- Closes the dry well of a sea buoy and brings every cable through.
- Seat: a flat ring 324 mm outside, with an O-ring between 266 and 277 mm diameter. M8 threads, 12 mm deep, lie on a 150 mm radius at 15 degrees and every 30 degrees on.
- Eight bulkhead fittings, M16 × 1.5, hexagon 27 mm across flats, sealed on the upper face. Their plugs are turned by hand.
- Four hood posts, 12 mm thick, stand on top at 118 mm radius, at 0, 90, 180 and 270 degrees.
- Two 40 mm rubber buffers press from below at 92 mm radius, at 0 and 180 degrees.
- IP67: 1 m of water above it.
- Sixty a year.

A flat disc does the whole job, so it is laser-cut from 8 mm 316 plate; the ports are then drilled and tapped. The sealing faces stay unpainted.

The ports set the thickness, not the water. Eight millimetres gives an M16 × 1.5 fitting five turns of thread. A metre of water bends the plate with only 1.24 × 0.01 × 136² / 8² = 3.6 MPa.

The ports lie on an 80 mm radius, 61 mm apart. Hexagons measure 31 mm over their corners, so 30 mm stays free between them for fingers. Starting at 22.5 degrees puts the ports between the posts and leaves at least 7.5 mm between any port and the nearest buffer.

Twelve 9 mm holes take the screws, 78 mm apart, which presses the O-ring evenly.

CAD program (FreeCAD, mm):

```python
"""Lid."""

import FreeCAD as App
import Part
from FreeCAD import Vector
from math import cos, radians, sin

BARREL_D = 324
LID_D = BARREL_D
LID_T = 8
LID_BOLT_R = 150
LID_BOLT_COUNT = 12
SOCKET_R = 80
SOCKET_THREAD = 16
SOCKETS = {"mast": 22.5, "switch": 67.5, "profiler": 112.5, "vent": 157.5, "solar": 202.5, "cellular": 247.5, "sonde": 292.5, "whip": 337.5}
CLEAR = {3: 3.4, 4: 4.5, 5: 5.5, 6: 6.6, 8: 9, 10: 11, 12: 13.5, 16: 17.5}


def polar(r, angle):
    return r * cos(radians(angle)), r * sin(radians(angle))


def ring_of(r, count, start=0):
    return [polar(r, start + 360 * k / count) for k in range(count)]


LID_BOLTS = ring_of(LID_BOLT_R, LID_BOLT_COUNT, 15)
LID_PORTS = [polar(SOCKET_R, a) for a in SOCKETS.values()]


def disc(d, t, *drilled):
    """A round plate on z = 0; drilled: (diameter, places)."""
    plate = Part.makeCylinder(d / 2, t)
    holes = [Part.makeCylinder(size / 2, t + 2, Vector(x, y, -1)) for size, spots in drilled for x, y in spots]
    return plate.cut(holes)


def make_lid():
    return disc(LID_D, LID_T, (CLEAR[8], LID_BOLTS), (SOCKET_THREAD, LID_PORTS))


result = make_lid()
Part.show(result)
```
